Grit larger than 1.5 mm has to be stopped ahead of a DN40 valve. Water from a 38 mm bore enters this part through its open end and leaves through its wall, while dirt collects at the far end until a cap is unscrewed. The housing holds it at both ends: a seat 38.4 mm in diameter and 2.5 mm deep, and a pocket in the cap 38.4 mm in diameter and 9.3 mm deep, with 60.8 mm from floor to floor. Between them the chamber is about 43 mm across. The open area should be no less than that of the bore. Water reaches 75 °C. We need 5,000 a year, and users rinse and refit them.

Stainless 304 sheet, 0.61 mm thick, survives rinsing and holds its shape without a frame. It is punched flat, rolled to 38 mm and seam welded, 60 mm long, so the cap traps it with 0.8 mm of end play.

The holes are 1.2 mm, under the 1.5 mm limit. There are 24 rows of 50, 1,200 in all: 1,357 mm², or 1.2 times the bore's 1,134 mm². The rows are staggered 1.95 mm apart, which leaves webs of about 1 mm, wider than the sheet is thick, so they survive the punch.

Two hole positions in each row are left out at the seam, to give the weld plain metal. Both ends are plain too: about 4.4 mm at the seat and 9.5 mm at the cap. No hole is lost inside the pocket.

The model, in CadQuery:

```python
"""Screen. Perforated sheet, rolled; a plain margin is left at the welded seam."""

import cadquery as cq

SCREEN_D = 38
SCREEN_T = 0.61
SCREEN_L = 60
MESH_D, MESH_ROUND, MESH_ROWS, MESH_STEP, MESH_FROM = 1.2, 52, 24, 1.95, 5


def ring(bore, outside, thickness):
    return cq.Workplane("XY").circle(outside / 2).circle(bore / 2).extrude(thickness)


screen = ring(SCREEN_D - 2 * SCREEN_T, SCREEN_D, SCREEN_L)

hole = cq.Workplane("YZ", origin=(SCREEN_D / 2 - 1.5, 0, 0)).circle(MESH_D / 2).extrude(3).val()
mesh = [
    hole.moved(
        cq.Location(
            cq.Vector(0, 0, MESH_FROM + row * MESH_STEP),
            cq.Vector(0, 0, 1),
            (n + 0.25 + row % 2 / 2) * 360 / MESH_ROUND,
        )
    )
    for row in range(MESH_ROWS)
    for n in range(1, MESH_ROUND - 1)
]

result = screen.cut(cq.Compound.makeCompound(mesh))
```
